- A clear pane for the upper door of a machine station, so that the operator can watch the work.
- Frame: slotted aluminium profile round an opening 490 mm wide and 984 mm high.
- Slots: 8.4 mm wide and 12.5 mm deep on all four sides. The pane is slid in before the last rail closes the frame.
- It stands upright on the lower slot's floor.
- Workshop air, swings of about 30 K, damp summers.
- It must neither fall out when cold nor bow when warm.
- Number: 80 a year.

Clear sheet in a slot needs no screws or seals, only the right size. The sheet is extruded acrylic, ordered at 8 mm within 0.35 mm, so even a thick one enters the 8.4 mm slot. Cast acrylic won't do: at 8 mm it may be 1.2 mm thicker.

The height is the question. Over about a metre, 30 K lengthens acrylic by 2.1 mm, and 0.2 % of swelling from damp adds 2 mm. I leave 5 mm in all, which makes the sheet 510 x 1,004 mm. Standing on the lower slot's floor, it still reaches 7.5 mm into the upper slot, and it has the full 5 mm to grow. Sideways it laps 10 mm at each edge when centred.

A plain rectangle without holes gives cracks few places to start. It is cut by laser, which also leaves smooth edges, but with stress in them, and a cleaner with alcohol would then craze them. So the cut sheet is annealed for about 3 hours at 75 °C and cooled slowly. It needs no other work.

CAD program (CadQuery, mm):

```python
"""Door pane."""

import cadquery as cq

PROFILE = 40
SLOT_DEPTH = 12.5
FRAME_TOP = 1850
PANE = 8
PANE_ROOM = 2.5  # at each edge of an acrylic sheet, which grows with heat and damp
PANE_LAP = SLOT_DEPTH - PANE_ROOM
TOP_RAIL = FRAME_TOP - PROFILE / 2
DECK_TOP = 700
SILL_RAIL = DECK_TOP + PROFILE / 2
DOOR_WIDTH = 570
DOOR_GAP = 3
DOOR_HEIGHT = TOP_RAIL - SILL_RAIL - PROFILE - 2 * DOOR_GAP

DOOR_LIGHT = DOOR_WIDTH - 2 * PROFILE
width = DOOR_LIGHT
height = DOOR_HEIGHT - 2 * PROFILE
lap = PANE_LAP

result = cq.Workplane("XY").box(width + 2 * lap, height + 2 * lap, PANE)
```
